So that a kitchen peeler can hang from a rail, its tail needs an eye that slips easily over hooks of 8 mm rod. The eye is fixed to the flat end of a closed stainless cup, 0.8 mm thick, which must not be pierced; the flat is 15.9 mm across, and the tube's lip around it rises 0.4 mm and leaves an opening of 16.9 mm. It may stand out 20 mm at most, has to bear a pull of 100 N, and gets washed by machine every day. Yearly need: 300,000.

Bent wire gives an open eye that rinses clean, from one piece with a single bend on a wire former. The wire is 2.5 mm 304 stainless, tumbled smooth.

The flat limits the width. A centre-line radius of 6.5 mm puts the outer edges 15.5 mm apart, so both ends land wholly on the flat and clear the lip. Inside, the loop is 10.5 mm wide and 12.5 mm deep, which leaves 2.5 mm of side room around an 8 mm hook. It stands out 15 mm.

The legs are straight and end square, so they can be resistance welded to the cup without a hole. At 100 N the two ends carry 100 / (2 × 4.9 mm²) = 10 MPa. The welds and the bending of the bow are to be proved by a pull test.

The model, in CadQuery:

```python
"""Hanging loop. x = 0 is the flat end of the cup."""

import cadquery as cq

WIRE_D, LOOP_R, LOOP_OUT = 2.5, 6.5, 15
LOOP_LEG = LOOP_OUT - LOOP_R - WIRE_D / 2

path = (
    cq.Workplane("XY")
    .moveTo(0, LOOP_R)
    .lineTo(-LOOP_LEG, LOOP_R)
    .threePointArc((-LOOP_LEG - LOOP_R, 0), (-LOOP_LEG, -LOOP_R))
    .lineTo(0, -LOOP_R)
)

loop = cq.Workplane("ZY", origin=(0, LOOP_R, 0)).circle(WIRE_D / 2).sweep(path)

result = loop
```
